- A small free-running roller under the toe of a toy robot. The driven wheels are 44.5 mm behind it.
- When the robot spins on the spot, the roller is dragged sideways, so it must slide easily on table tops and hard floors.
- Datum: the roller's centre, 6 mm above the floor.
- It runs on a fixed steel pin, 2 mm across, between two bosses 5.4 mm across whose faces are 3.2 mm to either side.
- The opening in the sole reaches 6.2 mm ahead and behind at its narrowest, and 3.2 mm to each side.
- Load: 0.8 N in use; 110 N if a child leans on one toe.
- About 290 rpm at full speed. No upkeep.
- 200,000 a year.

Sideways sliding rules out a rubber tread. I use hard acetal, which slips on smooth floors and also runs on a steel pin without a bush.

The roller is 12 mm across. Its tread is highest in the middle and falls by about 0.3 mm to rounded edges, so it meets the floor on a narrow line and its edges do not catch when it is dragged.

The hub is 6 mm long, which leaves 0.2 mm to each boss. The bore is 2.1 mm, with a bevel at both mouths to find the pin. At 110 N the bearing pressure is about 110 / (2 × 5.1) = 11 MPa, which acetal stands for a moment's leaning.

Between hub and rim the sides are sunk to a 1.4 mm web. That keeps the walls between 1.2 and 1.5 mm, so the tread does not sink as it cools. The gate sits on this web, clear of the tread and the bosses.

The part in FreeCAD (millimetres):

```python
"""Idler wheel."""

import FreeCAD as App
import Part
from FreeCAD import Vector

LEAD_IN = 0.45
GEAR_BORE = 2.1
IDLER_D = 12
IDLER_WIDE = 6
IDLER_WEB = 1.4

r, half = IDLER_D / 2, IDLER_WIDE / 2
side = [(GEAR_BORE / 2, half - LEAD_IN), (GEAR_BORE / 2 + 0.3, half), (2.3, half), (2.4, IDLER_WEB / 2), (r - 1.6, IDLER_WEB / 2), (r - 1.5, half - 0.3), (r - 0.3, half - 0.3)]
corners = [*side, (r, 0), *((x, -z) for x, z in side[::-1])]
points = [Vector(x, 0, z) for x, z in corners]
profile = Part.Face(Part.makePolygon(points + points[:1]))
wheel = profile.revolve(Vector(0, 0, 0), Vector(0, 0, 1), 360)

# round the two outer edges of the rim
rim = [e for e in wheel.Edges if isinstance(e.Curve, Part.Circle) and abs(e.Curve.Radius - (r - 0.3)) < 1e-4]
wheel = wheel.makeFillet(0.6, rim)

result = wheel
Part.show(result)
```
